Design the grip for a sliding level control on a desktop sound card. There are two on each card, 400,000 a year, and they are moved by one fingertip without looking.

Datum: the middle of the travel, on the cover's top face, with y along the travel. The grip sits on a flat steel lever, 4 mm along y and 1.2 mm across, whose end is 5.1 mm above the cover. It travels 10 mm each way, and users shove it into its ends with 10 N.

Scale ticks on the cover run from 4.1 to 5.5 mm either side of the centre line and must be readable beside the grip. The other grip's lever is 16.8 mm away, and fingers want 6 mm between the two. A slightly raised window begins at y −20.4; do not run over it.

A fingertip needs a hollow to rest in, so the top is dished at 10.5 mm radius with a horn at each end, and seven shallow grooves across it stop slipping. They lie in the line of draw, so the ABS moulding needs no slides.

The cap is 8.5 mm wide, which leaves 1.25 mm of each tick showing and 8.3 mm to the other cap. At 16.2 mm long it stops 2.3 mm short of the window.

It is cored from below to walls of about 1.2 to 1.4 mm, round a socket 4.1 mm deep. The socket's own walls are about 1.1 mm, and its roof thins to 1.0 mm under the middle groove. The lever's end meets the socket's roof and holds the cap 1 mm off the cover. Four crush ribs grip the lever's broad faces with 0.1 mm of overlap.

A 10 N shove at the top edge, 7.3 mm up, presses the socket's end with 10/(1.2·4.1) + 6·52/(1.2·4.1²) = about 18 MPa, which ABS bears.

The model, in FreeCAD:

```python
"""Fader cap. Z starts at its underside, 1 mm above the cover's top face; the lever's middle is at x = y = 0."""

import math

import FreeCAD as App
import Part
from FreeCAD import Vector

DRAFT = 1.5
HEIGHT = 25
BASE_T = 1
STANDOFF_H = 8
FOOT_H = 3
BOARD_T = 1.6
FLOOR_Z = FOOT_H + BASE_T
TOP_Z = FLOOR_Z + HEIGHT
BOARD_Z = FOOT_H + STANDOFF_H + BOARD_T
HUB_WALL = 1.2
BORE_PLAY, GRIP, CRUSH_W, CRUSH_L = 0.1, 0.1, 0.5, 3  # a side: only sharp ribs grip the lever
CAP_W, CAP_L, CAP_H, CAP_Z, CAP_WALL = 8.5, 16.2, 7.3, TOP_Z + 1, 1.2
DISH_R, DISH_LOW, HORN_R = 10.5, 5.3, 0.9
GROOVES, GROOVE_STEP, GROOVE_R, GROOVE_DEEP = 7, 10, 0.7, 0.22
SLIDER_BODY = (9, 35, 6.5)
LEVER_T, LEVER_W, LEVER_TOP = 1.2, 4, SLIDER_BODY[2] + 15  # 4 x 1.2 x 15 lever

X, Z = Vector(1, 0, 0), Vector(0, 0, 1)


def prism(points, direction):
    return Part.Face(Part.makePolygon(points + points[:1])).extrude(direction)


def rect_wire(w, l, z):
    points = [Vector(-w / 2, -l / 2, z), Vector(w / 2, -l / 2, z), Vector(w / 2, l / 2, z), Vector(-w / 2, l / 2, z)]
    return Part.makePolygon(points + points[:1])


def x_cylinder(radius, y, z):
    return Part.makeCylinder(radius, 4 * CAP_W, Vector(-2 * CAP_W, y, z), X)


def x_trapezoid(bottom, top, length):
    """Symmetric trapezoid across Y, extruded along X."""
    points = [(-bottom / 2, 0), (bottom / 2, 0), (top / 2, CAP_H), (-top / 2, CAP_H)]
    return prism([Vector(-length / 2, y, z) for y, z in points], Vector(length, 0, 0))


def y_trapezoid(bottom, top, length):
    """Symmetric trapezoid across X, extruded along Y."""
    points = [(-bottom / 2, 0), (bottom / 2, 0), (top / 2, CAP_H), (-top / 2, CAP_H)]
    return prism([Vector(x, -length / 2, z) for x, z in points], Vector(0, length, 0))


dish, socket = DISH_LOW + DISH_R, BOARD_Z + LEVER_TOP - CAP_Z
top_l = CAP_L - 2 * CAP_H / math.tan(math.radians(87))
inset = CAP_H * math.tan(math.radians(DRAFT))

cap = x_trapezoid(CAP_L, top_l, 2 * CAP_W).cut(x_cylinder(DISH_R, 0, dish))
horn_edges = [e for e in cap.Edges if e.BoundBox.ZMin > CAP_H - 0.01 and e.BoundBox.XLength > CAP_W]
cap = cap.makeFillet(HORN_R, horn_edges)

grooves = []
for i in range(GROOVES):
    a = math.radians(270 + (i - GROOVES // 2) * GROOVE_STEP)
    r = DISH_R + GROOVE_DEEP - GROOVE_R
    grooves.append(x_cylinder(GROOVE_R, r * math.cos(a), dish + r * math.sin(a)))
cap = cap.cut(grooves).common(y_trapezoid(CAP_W, CAP_W - 2 * inset, 2 * CAP_L))

# cored from below, round the lever's socket
hub_t, hub_w = LEVER_T + 2 * HUB_WALL, LEVER_W + 2 * HUB_WALL
hub_flare = 2 * CAP_H * math.tan(math.radians(1))
hub = Part.makeLoft(
    [rect_wire(hub_t, hub_w, 0), rect_wire(hub_t + hub_flare, hub_w + hub_flare, CAP_H)],
    True,
    True,
)

core_w, core_l, core_r = CAP_W - 2 * CAP_WALL, CAP_L - 2.4 * CAP_WALL, 0.6
corner = Part.makeCone(core_r, core_r - inset, CAP_H, Vector(0, 0, 0), Z, 90)
corners = [
    corner.rotated(Vector(0, 0, 0), Z, angle).translated(
        Vector(sx * (core_w / 2 - core_r), sy * (core_l / 2 - core_r), 0)
    )
    for sx, sy, angle in [(1, 1, 0), (-1, 1, 90), (-1, -1, 180), (1, -1, 270)]
]
core = y_trapezoid(core_w, core_w - 2 * inset, core_l - 2 * core_r)
core = core.multiFuse([x_trapezoid(core_l, core_l - 2 * inset, core_w - 2 * core_r)] + corners).removeSplitter()
core = core.cut(x_cylinder(DISH_R + CAP_WALL + GROOVE_DEEP, 0, dish)).cut(hub)

bore_t, bore_w = LEVER_T + 2 * BORE_PLAY, LEVER_W + 2 * BORE_PLAY
cap = cap.cut(core).cut(Part.makeBox(bore_t, bore_w, socket, Vector(-bore_t / 2, -bore_w / 2, 0)))

# crush ribs
ribs = []
for sx in (-1, 1):
    for sy in (-1, 1):
        x, y = sx * (LEVER_T / 2 + CRUSH_W - GRIP), sy * 0.3 * LEVER_W
        points = [
            Vector(x + CRUSH_W, y, socket),
            Vector(x, y + CRUSH_W, socket),
            Vector(x - CRUSH_W, y, socket),
            Vector(x, y - CRUSH_W, socket),
        ]
        ribs.append(prism(points, Vector(0, 0, -CRUSH_L)))

result = cap.multiFuse(ribs)
Part.show(result)
```
